A chocolate pot pours through a swan-neck spout made as two mirror-image halves that meet on its upright middle plane. Design the left half. Measure outward from the pot's axis and upward from the table.

1. The pot's wall is a cone of 40.2 mm radius at 99 mm height, closing upward at 4.5° a side. It has a 42 mm round outlet there and no collar.
2. The joint to the wall must be tight against hot drink and strong enough for daily handling.
3. Drink should start to run out at a level between 186 and 190 mm.
4. A 10 mm bottle brush passes through, and thick chocolate does not clog it.
5. The stream cuts off cleanly.
6. Nothing reaches beyond 100 mm from the axis. The lid's edge, at 40 mm, stays free.
7. We need 1,000 left halves a year; the shop has no progressive dies.

Parting on the plane of symmetry leaves no undercut, so a 0.8 mm copper blank can be pressed in one plain form and trimmed. The inside is tinned after brazing.

With no collar on the wall, the half carries its own flange. The whole flange measures 50.5 by 47.5 mm and laps the outlet's edge by about 3 mm, which gives the braze a lap instead of an edge. A 1.6 mm blend leads from flange to spout.

The section shrinks from about 41 mm at the root to 14 mm in the neck, leaving about 12.5 mm inside for the brush. The neck climbs steeply, so the lip ends about 85 mm from the axis. Its floor peaks near 188 mm, which sets the fill.

The mouth is cut back so that the lower lip runs some 8 mm beyond the upper one and ends in a thin sheet edge, where the stream breaks. The seam edge stops 0.075 mm short of the middle plane, leaving 0.15 mm for braze.

The part in FreeCAD (millimetres):

```python
"""Spout left."""

import FreeCAD as App
import Part
from FreeCAD import Vector
from math import hypot, pi, radians, tan

THIN = 0.8  # sheet of body, bottom, spout and lid
GAP = 0.05  # room for solder in a lap
BODY_H = 192
NECK_R = 33
TAPER = 4.5
WIRE_D = 2  # wire in the rolled rim
WIRE_Z = BODY_H - THIN - WIRE_D / 2
OUTLET_Z = 99
SPOUT_SEAM = 0.15  # room for braze between the trimmed edges
SPOUT_ROWS = [
    ((29, 119), (29, 77.5)),
    ((38.5, 119), (46, 79)),
    ((45, 119.5), (58, 86)),
    ((48, 123.5), (65.5, 100)),
    ((49, 132), (66.5, 120)),
    ((50, 146), (66, 143)),
    ((51, 164.5), (66, 163.5)),
    ((53.5, 181.5), (67, 177.5)),
    ((59.5, 194), (70.5, 184.5)),
    ((71, 201), (77.5, 187)),
    ((89, 202.5), (89, 186.5)),
]
FLANGE_H, FLANGE_W, FLANGE_BLEND = 50.5, 47.5, 1.6
FLANGE_TOP = [(40, 126.5), (30, 104.5)]  # behind the neck it is trimmed along this line
LIP = [(77.5, 204), (77, 197), (78.5, 192.5), (83.5, 189), (86.5, 184.5)]  # the mouth is cut back along this curve


def wall_r(z):
    """Outside radius of the straight part of the wall."""
    return NECK_R + (WIRE_Z - z) * tan(radians(TAPER))


def on_wall(turn, z):
    """A place on the wall, so many degrees round from the spout's middle plane (+x), with its z pointing outward."""
    around = App.Placement(Vector(0, 0, 0), App.Rotation(Vector(0, 0, 1), turn))
    return around * App.Placement(Vector(wall_r(z), 0, z), App.Rotation(Vector(0, 1, 0), 90 - TAPER))


def wall_cone(out):
    """All that lies within a distance of the straight wall's outside."""
    cone = Part.makeCone(wall_r(0) + out, wall_r(2 * BODY_H) + out, 2 * BODY_H)
    return cone.rotated(Vector(0, 0, 0), Vector(0, 0, 1), 180)


def blended(out, stub, radius):
    """That cone with a stub blended into it."""
    body = wall_cone(out).fuse(stub)
    root = App.BoundBox(0, -35, 60, 60, 35, 140)
    return body.makeFillet(radius, [e for e in body.Edges if root.isInside(e.BoundBox)])


def spout_skin(inset):
    """The +y half of the spout as a solid, so far inside its outer surface."""
    rows = [float(k) for k in range(len(SPOUT_ROWS))]
    sides = []
    for side in zip(*SPOUT_ROWS):
        curve = Part.BSplineCurve()
        curve.interpolate(Points=[Vector(x, 0, z) for x, z in side], Parameters=rows)
        sides.append(curve.toShape())
    back, belly = sides
    across = Vector(0, 1, 0)
    sections = []
    for u in [k / 3 for k in range(3 * (len(rows) - 1) + 1)]:
        a, b = back.valueAt(u), belly.valueAt(u)
        a_way, b_way = back.derivative1At(u), belly.derivative1At(u)
        taper = (a_way - b_way).dot(a - b) / (a_way + b_way).cross(a - b).Length
        depth = (a - b).Length / 2 - inset * hypot(1, taper)
        a = a + across.cross(a_way).normalize() * inset
        b = b - across.cross(b_way).normalize() * inset
        ellipse = Part.Ellipse((a + b) * 0.5, (a - b).Length / 2, depth)
        ellipse.Axis = (a - b).cross(across)
        ellipse.XAxis = a - b
        sections.append(Part.Wire([ellipse.toShape(0, pi), Part.makeLine(b, a)]))
    return Part.makeLoft(sections, True, False, False, 8)


def spout_form(inset):
    """All that lies behind the spout's face that is so far in: the spout, and the wall under its flange."""
    half = spout_skin(inset)
    spout = half.fuse(half.mirror(Vector(0, 0, 0), Vector(0, 1, 0)))
    return blended(GAP + THIN - inset, spout, FLANGE_BLEND + inset)


def make_spout_left():
    # what lies on the wall beyond the flange
    flange = Part.Face(Part.Wire([Part.Ellipse(Vector(0, 0, 0), FLANGE_H / 2, FLANGE_W / 2).toShape()]))
    flange.Placement = on_wall(0, OUTLET_Z)
    reach = flange.normalAt(0, 0) * (NECK_R / 2)
    scrap = wall_cone(2 * THIN).cut([flange.extrude(reach), flange.extrude(reach * -1)])

    # trimmed at mouth, flange and seam
    lip = Part.BSplineCurve()
    lip.interpolate([Vector(x, SPOUT_SEAM / 2, z) for x, z in LIP])
    outline = [
        LIP[-1],
        (LIP[-1][0], 0),
        (0, 0),
        FLANGE_TOP[1],
        FLANGE_TOP[0],
        (FLANGE_TOP[0][0], LIP[0][1]),
        LIP[0],
    ]
    rest = Part.makePolygon([Vector(x, SPOUT_SEAM / 2, z) for x, z in outline])
    trim = Part.Face(Part.Wire([lip.toShape()] + rest.Edges)).extrude(Vector(0, NECK_R, 0))
    return spout_form(0).cut(spout_form(THIN)).cut(scrap).common(trim)


result = make_spout_left()
Part.show(result)
```
